- Carries a server's dust filter, an 8 mm foam pad, in the removable front cover. Shop staff take it out from behind, by hand, to clean it.
- Datum: centre of the opening, on the rear face of the cover's web.
- The web is 2 mm thick. Its opening is 256 x 72 mm with 3 mm corners.
- Ahead of the rear face 9 mm of depth is free; on the rear face, screw heads begin at x ±132.
- Air flows from front to rear, 17 l/s, at up to 35 °C. It should pass through the foam and not round it.
- 20,000 a year, from moulds without side slides.

The air pushes the pad rearward, so the pad needs a grid behind it. I mould a shallow tray in PC-ABS V0, open to the front. Its 1.6 mm walls are 8 mm deep and fit the opening with 0.3 mm to spare all round. Inside it measures 252.2 x 68.2 mm, for a pad cut 0.6 mm larger so that its edges seal.

The floor is a 2 mm flange with 12 windows of 38 x 31 mm and 2.5 mm bars between them. The flange overlaps the web by 3 mm and stops the frame.

At each end a 50 mm slot cuts the end wall free from the flange, so that the wall springs. Its barb hooks 0.6 mm over the web's front face, which strains the wall by about 0.5 %. The slot also lets the mould reach the back of the barb. Some air will leak there. The barb's back is square, so a pull alone only locks it. Each end wall therefore has a tab, 10 mm wide and 1.4 mm thick, that stands 8 mm out to the rear through the slot. Finger and thumb take the tab, press it inward until the barb has moved its 0.6 mm and clears the web, and pull. The wall also twists, so the tab moves further than the barb; the slot leaves it 2.5 mm. Unsnapping by hand is still to be tested.

The model, in FreeCAD:

```python
"""Filter frame. y runs to the rear and z up; the brief's datum, on the web's rear face, lies at y = -62."""

import math

import FreeCAD as App
import Part
from FreeCAD import Vector

W, DRAFT = 2, 0.5  # moulded wall and draft
WEB = -64
FILTER_X, FILTER_Z, FILTER_T, TRAY_WALL = 128, 36, 8, 1.6
TAB_WIDTH, TAB_T, TAB_REACH = 10, 1.4, 8  # release tabs

x, z, seat = FILTER_X - 0.3, FILTER_Z - 0.3, WEB + W


def rounded_rect(half_x, half_z, radius, y):
    """Wire of a rectangle with rounded corners, centred on the y axis."""
    corners = []
    for i, (sx, sz) in enumerate([(1, 1), (-1, 1), (-1, -1), (1, -1)]):
        centre = Vector(sx * (half_x - radius), y, sz * (half_z - radius))
        angles = [math.radians(90 * i + a) for a in (0, 45, 90)]
        corners.append(
            [centre + Vector(radius * math.cos(a), 0, radius * math.sin(a)) for a in angles]
        )
    edges = []
    for i, corner in enumerate(corners):
        edges.append(Part.LineSegment(corners[i - 1][2], corner[0]).toShape())
        edges.append(Part.Arc(*corner).toShape())
    return Part.Wire(edges)


def drafted_block(half_x, half_z, radius, y_start, y_end):
    """Rounded block that narrows by the draft from y_start to y_end."""
    d = abs(y_end - y_start) * math.tan(math.radians(DRAFT))
    return Part.makeLoft(
        [
            rounded_rect(half_x, half_z, radius, y_start),
            rounded_rect(half_x - d, half_z - d, radius - d, y_end),
        ],
        True,
        True,
    )


# Flange with its windows
flange = Part.Face(rounded_rect(FILTER_X + 3, FILTER_Z + 3, 4, seat)).extrude(Vector(0, W, 0))
window = Part.Face(rounded_rect(38 / 2, 31 / 2, 2, seat)).extrude(Vector(0, W, 0))
windows = [
    window.translated(Vector((i - 2.5) * 40.5, 0, (j - 0.5) * 33.5))
    for i in range(6)
    for j in range(2)
]
# frees the end walls, so that they spring
end_slots = [
    Part.makeBox(10, W, 50, Vector(s * (x + 1) - 5, seat, -25)) for s in (-1, 1)
]
flange = flange.cut(windows + end_slots)

# Tray wall, drafted inside and out
tray = drafted_block(x, z, 3, seat, seat - FILTER_T)
pocket = drafted_block(x - TRAY_WALL, z - TRAY_WALL, 1.4, seat - FILTER_T, seat)
parts = [tray.cut(pocket)]

# Snap hooks on the end walls
for s in (-1, 1):
    profile = Part.makePolygon(
        [
            Vector(s * (x - 0.5), WEB - 0.1, -5),
            Vector(s * (x + 0.9), WEB - 0.1, -5),
            Vector(s * (x + 0.9), WEB - 0.7, -5),
            Vector(s * (x - 0.5), WEB - 2.9, -5),
            Vector(s * (x - 0.5), WEB - 0.1, -5),
        ]
    )
    parts.append(Part.Face(profile).extrude(Vector(0, 0, 10)))

# Release tabs: they stand on the end walls and reach out through the slots
d = TAB_REACH * math.tan(math.radians(DRAFT))
for s in (-1, 1):
    mid = s * (x - TRAY_WALL / 2)
    tab = Part.makeWedge(
        mid - TAB_T / 2,
        seat,
        -TAB_WIDTH / 2,
        -TAB_WIDTH / 2 + d,
        mid - TAB_T / 2 + d,
        mid + TAB_T / 2,
        seat + TAB_REACH,
        TAB_WIDTH / 2,
        TAB_WIDTH / 2 - d,
        mid + TAB_T / 2 - d,
    )
    parts.append(tab)

result = flange.multiFuse(parts).removeSplitter()
Part.show(result)
```
